- Right half of the box that carries a trailer's telescoping surge coupler. Its mirror image meets it on the centre plane.
- Datum: rear end, underside of floor (x, height).
- A slide with its top at 120.7 runs out of the front; the walls must stand 92 mm apart inside. Pins on its sides come back to x = 507.
- 5/8 in axle bolts cross at (238, 89.6), (291, 89.6) and (264.5, 38.5), and roller bolts at (450.5, 141.5) and (487, 141.5). Those rollers, 31.75 mm in diameter, sit above the slide.
- A brake cylinder hangs on 5/16 in bolts at (24, 29) and (143, 29). Its filler, at x = 89, is reached from above.
- A lever 24 × 10 mm, pivoted at (183, 103), swings from 23° rearward to 24° forward and is stopped here. Four 5/16-18 bolts hold its brackets on the roof, two of them in this half at x = 168 and 198, 23 mm from the centre plane. They screw into the roof and a 4 mm nut plate welded under it.
- A mounting channel is welded under the floor from x = 271 to 481.
- Worst loads on this wall: 8.2 kN up at the front roller bolt, 19 kN forward at the axles.
- Road salt, spilt brake fluid; 2,000 a year.

One wall with half a roof and half a floor can be folded from a single blank, so I laser-cut 5 mm S355MC, the cold-forming grade, and bend it with a 5 mm inside radius. It is 506 mm long, just short of the slide's pins.

The front rollers stand higher than the roof. The roof therefore ends at x = 380, and the wall carries on upward as an ear to 156 mm. A 14 × 6 mm relief slot separates the bend from the ear. The front bolt bears on it with 8,200 / (15.9 × 5) = 103 MPa.

The roof has half of a 92 × 52 mm oval over the filler and half of a 51 × 30 mm opening whose ends stop the lever. A long slot in the floor lets water and spilt fluid out below the cylinder. Axle and roller holes are 16.3 mm, for easy entry of the 15.9 mm bolts.

CAD program (CadQuery, mm):

```python
"""Right case half. x runs forward from its rear end, y = 0 is the centre plane, and the floor's underside lies at z = 78."""

import cadquery as cq
from math import cos, radians, tan

IN = 25.4
UNC_5_16_D = IN * 5 / 16
CLEAR_5_16 = 8.8
CLEAR_5_8 = 16.3
PLATE = 5
CASE_L, CASE_Y, CASE_BOTTOM, CASE_TOP = 506, 51, 78, 210
ROOF_END, EAR_TOP = 380, 234
OVAL_X = 64
OVAL_L = 92
OVAL_W = 52
CHANNEL_X = 271
SLIDE_Z = 141.5
SLIDE_H = 4.5 * IN
SLIDE_TOP = SLIDE_Z + SLIDE_H / 2
UPPER_Z, LOWER_Z = SLIDE_Z + 26.1, SLIDE_Z - 25  # axles of the rollers inside the slide
AXLES = [(238, UPPER_Z), (291, UPPER_Z), (264.5, LOWER_Z)]
FRONT_D, FRONT_XS = 1.25 * IN, (450.5, 487)  # the rollers' diameter
FRONT_Z = SLIDE_TOP + PLATE + FRONT_D / 2
AXIS_Z = 107  # the cylinder's axis and its bolts
BASE_BOLTS = (24, 143)
LEVER_X = 183
LEVER_Z = 181
LEVER_W = 24
LEVER_SWING = 47
SHANK_LEAN = 23
LOCK_BOLT_DX = 15
LOCK_BOLT_Y = 23
OPENING = [LEVER_X - (CASE_TOP - LEVER_Z) * tan(radians(lean)) + side * LEVER_W / 2 / cos(radians(lean))
           for side, lean in ((-1, SHANK_LEAN), (1, SHANK_LEAN - LEVER_SWING))]  # its ends stop the lever
OPENING_W = 30

height = CASE_TOP - CASE_BOTTOM
flat_top = CASE_TOP - 2 * PLATE

# bent sheet, open towards the middle of the case
inside = (
    cq.Workplane("XY", origin=(0, PLATE - CASE_Y, CASE_BOTTOM + PLATE))
    .box(CASE_L, CASE_Y - PLATE, height - 2 * PLATE, centered=False)
    .edges("|X and <Y")
    .fillet(PLATE)
)
half = (
    cq.Workplane("XY", origin=(0, -CASE_Y, CASE_BOTTOM))
    .box(CASE_L, CASE_Y, height, centered=False)
    .edges("|X and <Y")
    .fillet(2 * PLATE)
    .cut(inside)
)
half = half.cut(
    cq.Workplane("XY", origin=(ROOF_END, -CASE_Y, flat_top))
    .box(CASE_L - ROOF_END, CASE_Y, 2 * PLATE, centered=False)
)

# the roof's metal stays upright here and carries the front rollers
ear = (
    cq.Workplane("XZ", origin=(0, PLATE - CASE_Y, 0))
    .polyline([(ROOF_END + 6, flat_top), (CASE_L, flat_top), (CASE_L, EAR_TOP),
               (ROOF_END + 55, EAR_TOP), (ROOF_END + 6, CASE_TOP + 5)])
    .close()
    .extrude(PLATE)
    .edges("|Y and >Z")
    .fillet(16)
)
half = half.union(ear)

side_holes = (
    cq.Workplane("XZ")
    .pushPoints(AXLES + [(x, FRONT_Z) for x in FRONT_XS])
    .circle(CLEAR_5_8 / 2)
    .extrude(CASE_Y)
)
bolt_holes = (
    cq.Workplane("XZ")
    .pushPoints([(x, AXIS_Z) for x in BASE_BOLTS])
    .circle(CLEAR_5_16 / 2)
    .extrude(CASE_Y)
)
bend_relief = (
    cq.Workplane("XZ")
    .center(ROOF_END + 3, flat_top)
    .slot2D(14, 6, 90)
    .extrude(CASE_Y)
)
half = half.cut(side_holes).cut(bolt_holes).cut(bend_relief)

roof = cq.Workplane("XY", origin=(0, 0, CASE_TOP))
oval = roof.center(OVAL_X, 0).slot2D(OVAL_L, OVAL_W).extrude(-PLATE)
opening = (
    cq.Workplane("XY", origin=(sum(OPENING) / 2, 0, CASE_TOP))
    .rect(OPENING[1] - OPENING[0], OPENING_W)
    .extrude(-PLATE)
    .edges("|Z")
    .fillet(1)
)
lock_bolts = (
    cq.Workplane("XY", origin=(LEVER_X, 0, CASE_TOP))
    .rarray(2 * LOCK_BOLT_DX, 2 * LOCK_BOLT_Y, 2, 2)
    .circle(UNC_5_16_D / 2)
    .extrude(-PLATE)
)
half = half.cut(oval).cut(opening).cut(lock_bolts)

# lets water and spilt fluid out under the cylinder
drain = (
    cq.Workplane("XY", origin=(CHANNEL_X / 2, 0, CASE_BOTTOM))
    .slot2D(CHANNEL_X - 40, OVAL_W)
    .extrude(PLATE)
)
result = half.cut(drain)
```
